Sideways isolation in a vibration isolation table comes from a pendulum in each of its four legs, hung on three of these wires, so 1800 are needed a year. Each wire leans 4° and joins two terminals with 1.7 mm bores, whose seats face away from each other 300.3 mm apart; the lower seat lies inside a 2.8 mm bore, and both terminals can be threaded on before the wire is finished. It carries a steady load of up to 0.65 kN and bends by about 1° at its ends at full sway, and since the floor motions to be isolated are only micrometres, it must flex without internal friction, in a temperature controlled laboratory.

Strands would rub on each other and pass small motions on, so this is one solid wire of 301 spring steel, 1.6 mm thick.

Its 2.01 mm² carries 650 N at 323 MPa. It breaks at about 3.5 kN, five times the load. Bending by 1° under tension adds 2 x 0.0175 x √(323 x 185,000) = 270 MPa at the ends, which spring steel also bears.

A thread would notch the wire where it bends. Instead each end is upset cold into a button 2.6 mm across and 1.4 mm high, which sits on its terminal's seat; the lower one enters its bore with 0.1 mm all round. The load shears a button over π x 1.6 x 1.4 = 7 mm², at 92 MPa.

The wire is straightened and cut from the coil. Neither button passes a 1.7 mm bore, so the heading is finished only once both terminals are on.

The model, in OpenSCAD:

```openscad
// Pendulum wire. Spring wire to EN 10270-3 that breaks at 3.5 kN and carries
// 0.54 kN at full load. A button is upset on each end, behind its terminal.

$fn = 96;

WIRE_D = 1.6;
WIRE_H = 305;
UPPER_CIRCLE = 127;
LOWER_CIRCLE = 84;
WIRE_LEAN = atan2((UPPER_CIRCLE - LOWER_CIRCLE) / 2, WIRE_H);
WIRE_SPAN = WIRE_H / cos(WIRE_LEAN);
FERRULE_RIM = 0.5;
BUTTON_D = 2.6;
BUTTON_H = 1.4;
STUD_SEAT = 6;
eps = 0.01;

module wire() {
    translate([0, 0, STUD_SEAT - eps])
        cylinder(d = WIRE_D, h = WIRE_SPAN + FERRULE_RIM - STUD_SEAT + 2 * eps);
    translate([0, 0, STUD_SEAT - BUTTON_H])
        cylinder(d = BUTTON_D, h = BUTTON_H);
    translate([0, 0, WIRE_SPAN + FERRULE_RIM])
        cylinder(d = BUTTON_D, h = BUTTON_H);
}

wire();
```
